- Gives a small hinge on head-worn loupes its steady drag. It must turn with the hinge's knuckle and slip only against the plastic ear.
- Datum: the ear's flat face, on the hinge axis.
- The knuckle's face stands 0.7 mm from the ear. A disc spring, 6.35 across with a 3.2 bore, shares that gap. It must sit 0.40 mm high to give its 140 N, and its rim faces this part.
- A spigot of 3.1 mm on the knuckle ends 0.1 mm from the ear.
- The knuckle has one round hole, 1.7 mm across, 4.2 mm from the axis, ending 2.3 mm from the ear.
- Friction is taken as 0.2, at a radius of 2.8 mm.
- Wiped with disinfectant; 8,000 a year.

The gap settles the thickness: 0.7 less 0.40 for the spring leaves 0.3 mm. That is ordinary strip, so I stamp the washer from 304 stainless in a progressive die, which pierces it, bends the tang and cuts the ring free.

The ring is 6.4 mm outside, so the disc's 6.35 mm rim stands fully on it. The 3.2 mm bore sits on the spigot.

One tang, 1.6 mm wide, is bent up into the knuckle's hole. Drag at the ear is 0.2 × 140 × 2.8 = 78 N mm, so the tang carries about 19 N at 4.2 mm. It reaches 2.0 mm from the ear, 0.3 mm short of the hole's bottom, and so can't prop the washer off its face. The inside bend radius is one thickness. The tang stands well outside the disc's rim and leaves the spring free to flatten.

The model, in CadQuery:

```python
"""Friction washer."""

import cadquery as cq

KNUCKLE_R = 3.2
DISC_BORE = 3.2
RUB_T = 0.3
TANG_W = 1.6
TANG_AT = 4.2
TANG_H = 2


def make_ring(bore, outside, length):
    """The washer's flat ring, standing on z = 0."""
    return cq.Workplane("XY").circle(outside / 2).circle(bore / 2).extrude(length)


bore = DISC_BORE
d = 2 * KNUCKLE_R
tang_at = TANG_AT

outer = tang_at + RUB_T / 2
tang = (
    cq.Workplane("XZ")
    .moveTo(bore / 2, 0)
    .lineTo(outer - 2 * RUB_T, 0)
    .tangentArcPoint((outer, 2 * RUB_T), relative=False)
    .lineTo(outer, TANG_H)
    .lineTo(outer - RUB_T, TANG_H)
    .lineTo(outer - RUB_T, 2 * RUB_T)
    .tangentArcPoint((outer - 2 * RUB_T, RUB_T), relative=False)
    .lineTo(bore / 2, RUB_T)
    .close()
    .extrude(TANG_W / 2, both=True)
)
washer = make_ring(bore, d, RUB_T).union(tang)

result = washer
```
